- Lets an M10 bolt be tightened across a hollow frame tube without squeezing the tube flat.
- The tube is 40 mm square outside, with walls of 2 or 3 mm. It may be drilled to suit.
- A 10 mm steel plate bears on one side of the tube. The bolt's head or nut, 16 mm across flats, bears on the other without a washer.
- Bolt preload: 18 kN. Neighbouring bolts are at least 42 mm apart.
- The frame is welded and painted, and works in wet soil.
- 600 a year.

The preload has to pass from the plate to the bolt's head or nut through something solid, so the sleeve is as long as the tube is wide: 40 mm. It is welded into both walls and dressed flush, and the plate and the head or nut then bear on its ends.

The 11 mm bore gives an M10 bolt 0.5 mm all round. The outside is 16 mm, the same as the flats of head and nut, so they bear on the ring and not on the tube's thin wall. The ring's area is π/4 × (16² − 11²) = 106 mm², and 18 kN puts 170 MPa on it, under the 235 MPa yield of S235.

Round tube sawn to length already has both diameters, so nothing is turned. S235 welds readily to the frame.

The model, in build123d:

```python
"""Arm sleeve."""

from collections import namedtuple
from build123d import *

Tube = namedtuple("Tube", "w h wall")
CLEAR = {3: 3.4, 4: 4.5, 5: 5.5, 6: 6.6, 8: 9, 10: 11, 12: 13, 16: 17}  # clearance holes
ARM_SLEEVE = (16, CLEAR[10])
BEAM_TUBE = Tube(40, 40, 3)
BEAM = BEAM_TUBE.w
BELOW = (Align.CENTER, Align.CENTER, Align.MAX)


def bolt_sleeve(d, bore, length):
    with BuildPart() as sleeve:
        Cylinder(d / 2, length, align=BELOW)
        Hole(bore / 2)
    return sleeve.part


result = bolt_sleeve(*ARM_SLEEVE, BEAM)
```
